Power leads leave a drone's arm tube through a slot and plug into a speed controller in a finned housing. The leads and plug need a cover on each side of the tube.

Datum: the housing's end face, distances running away from it; heights and depths from the tube's axis.
- Tube: 60 mm outside diameter.
- Slot in its side: from 26 to 86 mm, with a rubber edge reaching 3 mm further.
- Plug: from 11 to 39 mm, between 32 and 45 mm out from the axis, 28 mm high. It plugs into the controller's socket, which stands 11 mm out of the housing, 28 mm high and between 33 and 44 mm out from the axis.
- Housing: 100 mm high; its fins reach 66 mm out.
- Air must reach the plug and leads; fingers and stalks must not.
- It comes off for service with a screwdriver.
- No load beyond handling. Full sun and crop spray.
- 800 a year, for both sides together.

Two identical halves closed round the tube mean one mould for all 800. ASA suits it, since it keeps its colour and toughness in sun.

Each half is a 2 mm shell, thinning to between 1.2 and 1.4 mm at the sloping corner of its far end, which is enough for handling. It is 94 mm long, so its end wall lies beyond the slot's rubber edge. It is 104 mm high, 2 mm over the housing at top and bottom, and 64 mm deep, just inside the fins. The far end has a half-round seat for the tube, and the wall at the housing has an opening for the tube and the controller's socket.

Fifty-four slots, 3 mm wide, let air in and keep fingers out. They all pierce the outer face along the mould's draw, so they need no slides. The sides taper by 1.5°.

One ear has a 4.5 mm clearance hole, the other a 3.4 mm pilot for a thread-forming screw. Turned over, each half's clearance ear meets the other's pilot. The halves stop 1 mm apart, so the screws pull them on to the tube.

The part in CadQuery (millimetres):

```python
"""Vent cover."""

import math
import cadquery as cq

CLEAR = {3: 3.4, 4: 4.5, 5: 5.5, 6: 6.6, 8: 9}  # ISO 273 clearance holes
PILOT = 3.4  # for 4.2 thread-forming screws
TUBE_D = 60
SPLIT = 0.5  # each half of a clamp stands back from the middle
COOLER_Z = 50
EAR_Z = 55
VENT_L, VENT_Y, VENT_WALL, VENT_EAR, VENT_EAR_Y = 94, 64, 2, -56, 9.5


def outline(points):
    """A closed face through (x, y, corner radius), counterclockwise."""
    face = cq.Face.makeFromWires(cq.Wire.makePolygon([cq.Vector(x, y, 0) for x, y, _ in points], close=True))
    for x, y, r in points:
        corner = min(face.Vertices(), key=lambda v: (v.Center() - cq.Vector(x, y, 0)).Length)
        face = face.fillet2D(r, [corner])
    return face


def both_y(points):
    """A half outline with its mirror image across y = 0."""
    return [*points, *((p[0], -p[1], *p[2:]) for p in points[::-1] if p[1])]


def drafted(face, height, taper):
    """Stands an outline on the XZ plane and draws it out toward +y, narrowing by the taper angle."""
    base = face.outerWire()
    top = base.offset2D(-height * math.tan(math.radians(taper)), "intersection")[0]
    top = top.moved(cq.Location(cq.Vector(0, 0, -height)))
    place = cq.Location(cq.Plane.named("XZ"))
    return cq.Workplane(obj=cq.Solid.makeLoft([base.moved(place), top.moved(place)]))


VENT_SLOTS = [(x, z) for x in (*(-10 - 7 * k for k in range(4)), *(-44 - 7 * k for k in range(5))) for z in (-39, -19, -6, 7, 20, 39)]
VENT_ROWS = {39: 12}  # the top and bottom rows are longer


def vent_body(inset):
    """The cover's outside or room. x = 0 stands 0.5 off the housing's end face, and the cover runs from there toward -x; y runs out from the tube's axis."""
    profile = outline(both_y([(-inset, COOLER_Z + 2 - inset, 3 - inset), (inset - VENT_L, COOLER_Z + 2 - inset, 16 - inset)]))
    slope = (
        cq.Workplane("XY", origin=(0, 0, -60))
        .polyline([(-77 - inset / 2, VENT_Y + 3 - inset * 1.5), (-100, 40 - inset * 1.2), (-100, 70)])
        .close()
        .extrude(120)
    )
    return drafted(profile, VENT_Y - inset, 1.5).cut(slope)


def vent_openings():
    """What the mould's core shuts off: the seat on the tube and the way to the housing."""
    seat = cq.Workplane("YZ", origin=(-VENT_L - 5, 0, 0)).circle(TUBE_D / 2).extrude(20)
    way = (
        cq.Workplane("YZ", origin=(-8, 0, 0))
        .polyline(both_y([(0, 38), (48, 32)]))
        .close()
        .extrude(12)
        .edges("|X and >Y")
        .fillet(6)
    )
    return seat.union(way)


cover = vent_body(0)
for z in (EAR_Z, -EAR_Z):
    ear = outline([
        (VENT_EAR + 6, z + 5.5, 3),
        (VENT_EAR - 6, z + 5.5, 3),
        (VENT_EAR - 6, z - 5.5, 3),
        (VENT_EAR + 6, z - 5.5, 3),
    ])
    cover = cover.union(drafted(ear, VENT_EAR_Y, 1))
cover = cover.cut(vent_body(VENT_WALL)).cut(vent_openings())
cover = cover.cut(cq.Workplane("XZ", origin=(-VENT_L / 2, SPLIT, 0)).rect(VENT_L + 20, 140).extrude(10))

for height in (6, VENT_ROWS[39]):
    slots = (
        cq.Workplane("XZ", origin=(0, VENT_Y, 0))
        .pushPoints([(x, z) for x, z in VENT_SLOTS if VENT_ROWS.get(abs(z), 6) == height])
        .rect(3, height)
        .extrude(VENT_WALL)
    )
    cover = cover.cut(slots)

for z, d in ((EAR_Z + 1, CLEAR[4]), (-EAR_Z - 1, PILOT)):
    cover = cover.cut(cq.Workplane("XZ", origin=(VENT_EAR, 0, z)).circle(d / 2).extrude(-VENT_EAR_Y))

result = cover
```
